A touch panel sits in an opening in a 1.5 mm steel console sheet. Its front rim rests on the sheet, and two of these parts hold it from behind.

- Opening: 258 mm wide, 202 mm high.
- Panel back: 32 mm behind the sheet's front face, with four M4 threads, 200 mm apart across and 150 mm apart in height.
- Panel mass: 1.1 kg. Finger pressure goes into the front rim, so the part only has to keep the panel from coming out.
- The sheet has no threads or studs near the opening.
- Posts leave 518 mm of free width behind the sheet.
- It is hidden inside a dry cabin. Forty a year.

With nothing to screw to on the console sheet, the clamp has to brace itself against it. It is a shallow channel that bridges the opening: a cross-bar on the panel's back and a leg at each end that stands on the sheet.

The bar is 268 mm long outside, so each leg lands about 4 mm beyond the edge of the 258 mm opening. The legs are 30.5 mm high inside, equal to the distance from the sheet's back to the panel's back. The two M4 screws, through 4.5 mm holes 200 mm apart, therefore seat bar and legs together without bending the panel's case.

A strip 24 mm wide and 1.5 mm thick is ample for holding 1.1 kg in place. It is laser cut and folded from galvanised DX51D, which needs no further finish where nobody sees it.

The model, in OpenSCAD:

```openscad
// Touch panel clamp.

$fn = 96;

CLEAR_4 = 4.5;  // clearance hole for M4
SKIN = 1.5;
PANEL_PC_CUT = [258, 202];

edge = PANEL_PC_CUT[0] / 2 + 5;
floor_z = -32;
width = 24;
hole_span = 200;
eps = 0.01;

// Area between x = -half and x = half, with its two lower corners rounded.
module trough(half, bottom, top, radius) {
    hull() {
        for (x = [-half + radius, half - radius])
            translate([x, bottom + radius]) circle(radius);
        translate([-half, top - 1]) square([2 * half, 1]);
    }
}

// Sheet bent at each corner with one thickness as its inside radius.
module folded(half, bottom, top, thickness, extent) {
    rotate([90, 0, 0])
        linear_extrude(extent, center = true)
            difference() {
                trough(half, bottom, top, 2 * thickness);
                trough(half - thickness, bottom + thickness, top + eps, thickness);
            }
}

module drill(diameter, depth) {
    translate([0, 0, -depth - eps])
        cylinder(d = diameter, h = depth + 2 * eps);
}

difference() {
    folded(edge, floor_z - SKIN, -SKIN, SKIN, width);
    for (x = [-hole_span / 2, hole_span / 2])
        translate([x, 0, floor_z]) drill(CLEAR_4, SKIN);
}
```
